- Sliding front over one fuse of a switch. Staff see the fuse and its lamp through it, and slide it down to probe for voltage.
- Datum: the fuse's middle on the cover's front face; Y up, depth inward (mm).
- Cover opening: 42.4 wide, Y −89 to 57, wall 2.5 thick, slotted 3 deep through the cover's foot below; above it a 14.6 mm round opening for a 10 mm button at Y 61.
- Guides behind the wall at X ±25.2, with notches 1.1 deep at Y −59 and −70. The cover's foot stops the slide 11 down.
- Two keepers of the lamp's board, 1.6 thick, behind the wall on the left: X −27.3 to −21.2, at Y −38 and 36. The window must slide clear of them.
- The fuse holder's face, X ±20.5, lies 4.5 deep and backs the window. In front of it the lock slide in its trough, X 7.4 to 18.2, Y −85 to −51.5, rises to 2.2 deep, and the pressed latch, X ±12, Y 35 to 50, to 2.7. The window must slide clear of both.
- Fuse lugs to probe at Y ±32.5, 2 mm probe tips.
- The lock slide's wing can move in beside the right-hand guide, up to X 22.9, Y −63 to −59, depth 2.7 to 4.3, to block the movement. Unlocked, it stands 6 higher, at Y −57 to −53, and the window must slide past it.
- Seal wire 1.5, eye at X −5.5, Y −78.
- Warm: 48 W fuse behind.
- 60,000 a year.

Clear, flame-rated polycarbonate, moulded with a straight pull in a polished tool, gives the view and the springy fingers in one piece.

The pane is 42 mm wide, 2.5 mm thick at its frame and 2 mm over the viewing field. Its top edge is notched round the button. Tongues behind the cover's wall lap the side seams and keep the pane in.

The probe holes are 2.3 mm, countersunk, at Y −22 and 44. Sliding down 11 mm brings them to Y −33 and 33, in front of the lugs.

Two fingers, about 16 mm from root to nub, click into the notches at either end of travel. The nubs fill their notches without preload, because a strained finger would creep in the heat. The fingers must bend inward to leave a notch, so a lock behind the right-hand one holds the window. A raised ring of 12 mm gives the fingertip a hold.

The part in CadQuery (millimetres):

```python
"""Window. X and Y start at the fuse's middle, Y up; Z runs outward, and the cover's front face is at Z 129."""

from math import radians, tan
import cadquery as cq

WALL = 2.5
THIN = 2
DRAFT = 0.5
LEAN = tan(radians(DRAFT))
RIM = 90
SEAL_HOLE = 2
CAP_TOP = 164
COVER_FOOT = -92
FRONT = 129
CREASE = 57
PANE_X, PANE_Y, PANE_Z, TRAVEL = 21, (-89, CREASE), (127, FRONT), 11
FIELD_Y, FRAME_Z = (-85, 47), 126.5
RAIL_X = 18.3
TONGUE_X = 25
TONGUE_Z = (124.7, 126.3)
TONGUE_END = COVER_FOOT + WALL + (TONGUE_Z[1] - RIM) * LEAN + TRAVEL
NUB_Y, NUB, FINGER_X, FINGER_Z, FINGER_ROOT = -59, 1.3, 23.1, (123.3, TONGUE_Z[1]), 3  # the nubs fill their notches unstrained, so they don't creep beside a hot fuse
PROBES, PROBE_D, DIMPLE_Y, DIMPLE_D, WIRE_AT = (-22, 44), 2.3, -48.5, 12, (-5.5, -78)
PANE_MARKS = ((-8, -3), (-75.5, -72)), ((12.5, 18), (-54, -51.5))
LOCK_Y = (-76, -53)
BUTTON_Y = 61
BUTTON_D = 10
ARCH_R = 7.3
KEEPERS = (-38, 36)


def about(middle, size):
    return middle - size / 2, middle + size / 2


def both(half):
    """A whole outline from its right half."""
    return half + [(-x, y) for x, y in reversed(half)]


def box(xs, ys, zs):
    return cq.Workplane("XY", origin=(xs[0], ys[0], zs[0])).box(
        xs[1] - xs[0], ys[1] - ys[0], zs[1] - zs[0], centered=False
    )


pane = (FRAME_Z, FRONT)
arch = (
    cq.Workplane("XY", origin=(0, 0, FRAME_Z))
    .polyline(both([(ARCH_R + 0.5, CREASE), (ARCH_R - 0.6, BUTTON_Y + 1.5)]))
    .close()
    .extrude(FRONT - FRAME_Z)
)
button = (
    cq.Workplane("XY", origin=(0, BUTTON_Y, FRAME_Z))
    .circle((BUTTON_D + 0.6) / 2)
    .extrude(FRONT - FRAME_Z)
    .union(box(about(0, BUTTON_D + 0.6), (BUTTON_Y, CAP_TOP), pane))
)
window = box((-PANE_X, PANE_X), PANE_Y, pane).union(arch).cut(button)

# the thinner viewing field
field = box((-RAIL_X, RAIL_X), FIELD_Y, (FRAME_Z, PANE_Z[0])).edges("|Z").fillet(THIN)
window = window.cut(field)

# rails, tongues that lap the seams behind the cover's face, and two detent fingers with a lead-in for the lock
rails, tip = (TONGUE_Z[0], PANE_Z[0]), NUB_Y + 1.8
window = (
    window.union(box((-PANE_X, -RAIL_X), (TONGUE_END, CREASE), rails))
    .union(box((RAIL_X, PANE_X), (LOCK_Y[1] + TRAVEL + 1, CREASE), rails))
    .union(box((RAIL_X + 0.5, PANE_X), (TONGUE_END, NUB_Y - 4.5), rails))
)
for keeper, end in zip(KEEPERS, (KEEPERS[1], CREASE)):
    tongue = box((PANE_X, TONGUE_X), (keeper + TRAVEL + 1, end - 1), TONGUE_Z)
    window = window.union(tongue).union(tongue.mirror("YZ"))

# each finger has a detent bump with flanks of 45 degrees
foot = NUB + 0.4
finger = (
    cq.Workplane("XY", origin=(0, 0, FINGER_Z[0]))
    .polyline([
        (PANE_X, TONGUE_END + FINGER_ROOT),
        (PANE_X, TONGUE_END),
        (TONGUE_X, TONGUE_END),
        (TONGUE_X, NUB_Y - foot),
        (TONGUE_X + NUB, NUB_Y - 0.4),
        (TONGUE_X + NUB, NUB_Y + 0.4),
        (TONGUE_X, NUB_Y + foot),
        (TONGUE_X, tip),
        (FINGER_X + 0.5, tip),
        (FINGER_X, NUB_Y),
        (FINGER_X, TONGUE_END + FINGER_ROOT),
    ])
    .close()
    .extrude(FINGER_Z[1] - FINGER_Z[0])
)
window = window.union(finger).union(finger.mirror("YZ"))

for mark in PANE_MARKS:
    window = window.cut(box(*mark, (FRONT - 0.4, FRONT)))

window = (
    window.faces(">Z")
    .workplane(origin=(0, 0, FRONT))
    .pushPoints([(0, y) for y in PROBES])
    .cskHole(PROBE_D, 6, 120)
    .pushPoints([WIRE_AT])
    .cskHole(SEAL_HOLE, 3.6, 82)
)

dimple = cq.Workplane("XY", origin=(0, DIMPLE_Y, FRONT)).circle(DIMPLE_D / 2).extrude(1, taper=30)
hollow = (
    cq.Workplane("YX", origin=(0, DIMPLE_Y, FRONT + 1))
    .circle((DIMPLE_D - 2.5) / 2)
    .extrude(1.4, taper=30)
)
window = window.union(dimple).cut(hollow)

result = window
```
